Please design the pressure tube of a hydraulic stabiliser jack, four to a machine and 240 a year. It stands upright with the rod coming out below.

The jack must push 80 kN at 16 MPa; the relief is at 21 MPa. Stroke is 830 mm and the piston is 50 mm long. Heights count from the tube's lower end. The rod's guide reaches 118 mm into it, carries its static seal at 58 mm, and must come out for new seals. Above the seal the guide is slimmer, so oil can pass round it. The upper cap is never removed, and its nose reaches 25 mm in; the nose is 60 mm across, so oil can pass round it too.

Oil enters through welded-on bosses with 18 mm spigots, both on the same side: one 103 mm from the lower end, one 18 mm from the upper end. Welded ribs hold the tube: three on each front jack, four on each rear one. Outside it may be up to 110 mm across. The site is wet and gritty.

80 kN at 16 MPa asks for 5000 mm², so the bore is 80 mm. Honed S355 tube can be bought with that bore ready for the piston's seal, and it takes the welds for cap, bosses and ribs.

The length follows from what lies inside: 118 + 830 + 50 + 25 = 1023 mm. With a 10 mm wall the tube is 100 mm outside and sees 21 x 80 / 20 = 84 MPa at the relief.

The guide screws in, so the lower end has an M88 x 2 thread, 41 mm long. Behind it comes an 83 mm seat. It holds the oil under the piston with 8.5 mm of wall, and so sees more than the plain bore: 21 x 83 / 17 = 103 MPa at the relief, where S355 yields at 355 MPa. The static seal passes clear of the thread and is squeezed only in this seat, and a 6 mm ramp leads the piston's seal into the bore. Thread and seat are cut in one chucking to keep them in line. At the thread 1772 mm² remains: with the piston driven onto the guide, 105 kN gives 59 MPa. Two 18.5 mm holes take the bosses.

The model, in CadQuery:

```python
"""Jack barrel."""

import cadquery as cq

JACK_BORE = 80
BARREL_WALL = 10
JACK_LOW = 650
JACK_TOP = 1730
GLAND_FLANGE = 12
JACK_CAP_T = 45
JACK_GLAND_L = 130
THREAD_STEP, MOUTH_STEP = 8, 3  # over the bore: the gland's O-ring passes clear of the thread, and is squeezed in the seat behind it
JACK_BARREL_LOW = JACK_LOW + GLAND_FLANGE
JACK_BARREL_L = JACK_TOP - JACK_CAP_T - JACK_BARREL_LOW
JACK_PORTS = (103, JACK_BARREL_L - 18)
GLAND_THREAD = (GLAND_FLANGE + 5, 48)
PORT_SPIGOT = 18


def turned(profile):
    """A turned piece, from the corners (diameter, z) of its half section."""
    return cq.Workplane("XZ").polyline([(d / 2, z) for d, z in profile]).close().revolve(360, (0, 0, 0), (0, 1, 0))


def barrel_profile(bore, length, gland_length, end):
    """The gland's end is at 0 or at 1. Its thread and its seat, in which the port lies, are cut in one chucking, and a ramp leads the seals into the bore."""
    outer, thread, seat, threaded, seated = bore + 2 * BARREL_WALL, bore + THREAD_STEP, bore + MOUTH_STEP, GLAND_THREAD[1] - GLAND_FLANGE + 5, gland_length - GLAND_FLANGE
    corners = [(thread, 0), (outer, 0), (outer, length), (bore, length), (bore, seated + 6), (seat, seated), (seat, threaded + 6), (thread - 2, threaded + 2), (thread - 2, threaded), (thread, threaded)]
    return [(d, length - z if end else z) for d, z in corners]


bore = JACK_BORE
length = JACK_BARREL_L
gland_length = JACK_GLAND_L
ports = JACK_PORTS
end = 0

tube = turned(barrel_profile(bore, length, gland_length, end))

# the ports go through the wall on the -X side only
drills = (
    cq.Workplane("YZ")
    .pushPoints([(0, z) for z in ports])
    .circle((PORT_SPIGOT + 0.5) / 2)
    .extrude(-(bore / 2 + 2 * BARREL_WALL))
)

result = tube.cut(drills)
```
